A quadcopter's flight board, 47 x 27 mm, has its chips and motion sensor on the underside and lies over a hard plastic plate with large openings. Something must keep at least 1.5 mm of air under it and take the edge off the motors' vibration.

Measured from the board's middle, the free strips for this are at the two short ends, from 19 to 23.5 mm out and 9 mm to each side of the centre line. Beyond them are holes and solder joints. Rubber bands press the board down with about 2.8 N in all. The support should stay with the board when the owner lifts it off. One at each end, so 100,000 a year.

A strip of self-adhesive foam can do two of the three jobs and part of the third: it spaces the board and stays stuck to it, but damps the sensor only against the faster vibration. It is die cut, which needs only a cheap steel-rule tool.

Each pad is 16 x 4 mm, as large as the free strip allows with a little room for placing it by hand. The corners are rounded to 1 mm, so they don't start to peel.

The thickness is 2 mm, which leaves 0.5 mm for the foam to settle before the board comes too close. The bands' 2.8 N on two pads of 63 mm² is 22 kPa on average, and several times that on the edges round the plate's openings. The foam's grade must carry that with less than a quarter of compression, also after months under the bands; that has to be tested. So does the damping. Foam that gives 0.5 mm under 2.8 N has a stiffness of about 5.6 N/mm, on which a board of some 3 g swings up and down at about 220 Hz, and the rotors turn at about 330 Hz in hover. That takes only about a fifth off their vibration up and down. End to end the board rocks faster, since the pads are 21.3 mm out and its radius of gyration is only 13.6 mm: 1.6 times 220 Hz is about 340 Hz, so in hover the foam makes the rocking stronger, and the motion sensor feels it. A stiffer grade is no way out, as it brings the swing up and down nearer to 330 Hz.

So at the rotors' own speed the pads miss the need. They damp only what is faster than about 480 Hz, such as the beat of the two blades at about 650 Hz. The motion sensor's built-in low-pass filter must take out the rest, set to about 100 Hz.

CAD program (OpenSCAD, mm):

```openscad
// Board pad, drawn about its own middle, which lies 21.3 mm from the board's; z = 0 is the face on the plate, and the long side runs across the board.

$fn = 96;

PAD_L = 16;
PAD_W = 4;
PAD_T = 2;
PAD_R = 1;

linear_extrude(PAD_T)
    offset(r = PAD_R)
        square([PAD_W - 2 * PAD_R, PAD_L - 2 * PAD_R], center = true);
```
